A code camera stands inside the base of a laboratory robot and looks straight up; this piece holds it, and its height must be adjustable by 7 mm either way to set the focus. The camera is a 29 mm cube of 85 g with a light on top, and has two M3 threads in one upright side face, 20 mm apart on a level line that lies 32 mm above the floor at mid-height. Measured from the plane of that face, the floor has two M4 threads 18 mm away on the side opposite the camera, also 20 mm apart and on the same centre line. It stays indoors and dry, is carried about by van, and 150 are needed a year.

The load is under 1 N, so what counts is that the camera stays square and can be moved in one direction only. An angle of 2 mm 5052 sheet with one bend holds it square once its screws are tight; while they are loose, it needs a square beside it as a guide. It is laser-cut, bent, tumbled and anodised.

The upright is 36 mm wide and 48 mm high, and its outer face is the camera's seat. Two upright slots, 3.4 mm wide with 14 mm between end centres, give the ±7 mm of focus. They don't keep the camera from turning while it is moved: they lie side by side, so one screw can rise as the other sinks, and with 0.4 mm of play in each slot the loose camera can tilt by up to 11° either way. It must therefore be slid along the blade of a small square that stands on the floor against its side, and be held there until both screws are tight. The slots end 23 mm above the floor, well clear of the bend.

The foot runs 26 mm away from the camera, so its two 4.5 mm holes can be reached from above with the camera in place.

The model, in FreeCAD:

```python
"""Camera bracket. Its slots set the focus.

x = 0 is the camera's middle: its seat is the plane x = -14.5, and the foot runs to -x. The centre line is y = 118, the floor is z = 24, and the rear lies towards -y.
"""

import math
import FreeCAD as App
import Part
from FreeCAD import Vector

SIDES = (-1, 1)
CLEAR = {2: 2.4, 2.5: 2.9, 3: 3.4, 4: 4.5, 5: 5.5}
FOOT_H = 22
WALL = 2
FLOOR = FOOT_H + WALL
READER_Y = 118
CAMERA, CAMERA_Z, CAMERA_SCREWS = 29, 56, (-10, 10)
CAMERA_FOOT = [(-CAMERA / 2 - 18, READER_Y + s * 10) for s in SIDES]


def outline(*curves):
    """The flat face within these curves."""
    return Part.Face(Part.Wire([c.toShape() for c in curves]))


def folded(start, corner, end, t, y):
    """The section at y of a sheet that runs along x and is bent up at its outside corner, with an inside radius of one thickness."""
    def point(x, z):
        return Vector(x, y, z)

    (x0, _), (x1, z0), (_, z1) = start, corner, end
    cx, cz = x1 - 2 * t, z0 + 2 * t
    k = math.sqrt(0.5)
    return outline(
        Part.LineSegment(point(x0, z0), point(cx, z0)),
        Part.Arc(point(cx, z0), point(cx + 2 * t * k, cz - 2 * t * k), point(x1, cz)),
        Part.LineSegment(point(x1, cz), point(x1, z1)),
        Part.LineSegment(point(x1, z1), point(x1 - t, z1)),
        Part.LineSegment(point(x1 - t, z1), point(x1 - t, cz)),
        Part.Arc(point(x1 - t, cz), point(cx + t * k, cz - t * k), point(cx, z0 + t)),
        Part.LineSegment(point(cx, z0 + t), point(x0, z0 + t)),
        Part.LineSegment(point(x0, z0 + t), point(x0, z0)),
    )


def slot(x, y, z, length, d):
    """An upright slot in the plane at x, with length between the centres of its ends."""
    r = d / 2
    low, high = z - length / 2, z + length / 2
    return outline(
        Part.LineSegment(Vector(x, y + r, low), Vector(x, y + r, high)),
        Part.Arc(Vector(x, y + r, high), Vector(x, y, high + r), Vector(x, y - r, high)),
        Part.LineSegment(Vector(x, y - r, high), Vector(x, y - r, low)),
        Part.Arc(Vector(x, y - r, low), Vector(x, y, low - r), Vector(x, y + r, low)),
    )


x = -CAMERA / 2
section = folded((x - 26, FLOOR), (x, FLOOR), (x, CAMERA_Z + 16), WALL, READER_Y - 18)
bracket = section.extrude(Vector(0, 2 * 18, 0))
for y in CAMERA_SCREWS:
    bracket = bracket.cut(slot(x, READER_Y + y, CAMERA_Z, 14, CLEAR[3]).extrude(Vector(-WALL, 0, 0)))
for foot_x, foot_y in CAMERA_FOOT:
    bracket = bracket.cut(Part.makeCylinder(CLEAR[4] / 2, WALL, Vector(foot_x, foot_y, FLOOR)))

result = bracket
Part.show(result)
```
